We need the floor of the robot's upper body: it passes the load of the body's frame to the base below. Positions are in mm from the body's axis, x sideways and y to the rear.

- **Below:** four 16 mm pillars, tapped M6, at (±130, ±85). A turning sensor head ends 3 mm under the deck, round (0, −115), so nothing may hang down there.
- **Above:** four 20 mm square uprights, tapped M5, at (±70, ±120).
- **Fan:** 60 mm square on the axis, 57 mm air opening, M4 screws 50 mm apart.
- **Cables:** a bundle at (0, 150), whose grommet takes a 35 mm hole.
- **Covers:** four 8 mm pins drop in from above at (±110.6, ±131.8) and must locate the shells.

A ring of 183 mm inner radius drops down past the deck's edge. A 60 N push at the robot's top, 715 mm higher, loads each upright with about 150 N up or down. Indoors; 200 a year.

Everything here meets one level, so a flat plate will do: laser-cut 5052 aluminium with M4 threads for the fan, and no bends. The underside stays smooth over the sensor head.

The thickness follows from the push. Each upright stands 69.5 mm from its pillar, so 150 N make 10.4 N m. Over a strip 60 mm wide and 4 mm thick that is 65 MPa, about a third of the alloy's yield. A 2 mm plate would see 260 MPa and take a set.

The disc has a radius of 182 mm, 1 mm inside the ring. That leaves almost 6 mm of metal outside the pins' holes, which are 8.5 mm wide. Their half millimetre of play lets the covers drop in while still placing them.

Pillars and uprights get clearance holes of 6.6 and 5.5 mm, since their own ends are tapped. The fan's 57 mm opening and the 35 mm cable hole are cut in the same pass.

The part in CadQuery (millimetres):

```python
"""Body deck."""

import math

import cadquery as cq

POST_AT = (130, 85)
DECK_T = 4
BODY_DECK_R = 182
TRUNK_Y = 150
TRUNK_HOLE = 35
FLARE_PIN_D, FLARE_PIN_R, FLARE_PIN_ANGLE = 8, 172, 50
FLARE_PIN_HOLE = FLARE_PIN_D + 0.5
FAN_PITCH = 50
FAN_HOLE = 57
UPRIGHT_AT = (70, 120)
CLEAR = {2: 2.4, 3: 3.4, 4: 4.5, 5: 5.5, 6: 6.6, 8: 8.5}


def corners(x, y):
    return [(x, y), (-x, y), (-x, -y), (x, -y)]


def quarters(angle):
    return [angle, 180 - angle, 180 + angle, -angle]


FLARE_FEET = [
    (FLARE_PIN_R * math.cos(math.radians(a)), FLARE_PIN_R * math.sin(math.radians(a)))
    for a in quarters(FLARE_PIN_ANGLE)
]


deck = (
    cq.Workplane("XY")
    .circle(BODY_DECK_R)
    .pushPoints(corners(*POST_AT)).circle(CLEAR[6] / 2)
    .pushPoints(corners(*UPRIGHT_AT)).circle(CLEAR[5] / 2)
    .pushPoints([(0, TRUNK_Y)]).circle(TRUNK_HOLE / 2)
    .pushPoints([(0, 0)]).circle(FAN_HOLE / 2)
    .pushPoints(corners(FAN_PITCH / 2, FAN_PITCH / 2)).circle(4 / 2)  # M4
    .pushPoints(FLARE_FEET).circle(FLARE_PIN_HOLE / 2)
    .extrude(DECK_T)
)

result = deck
```
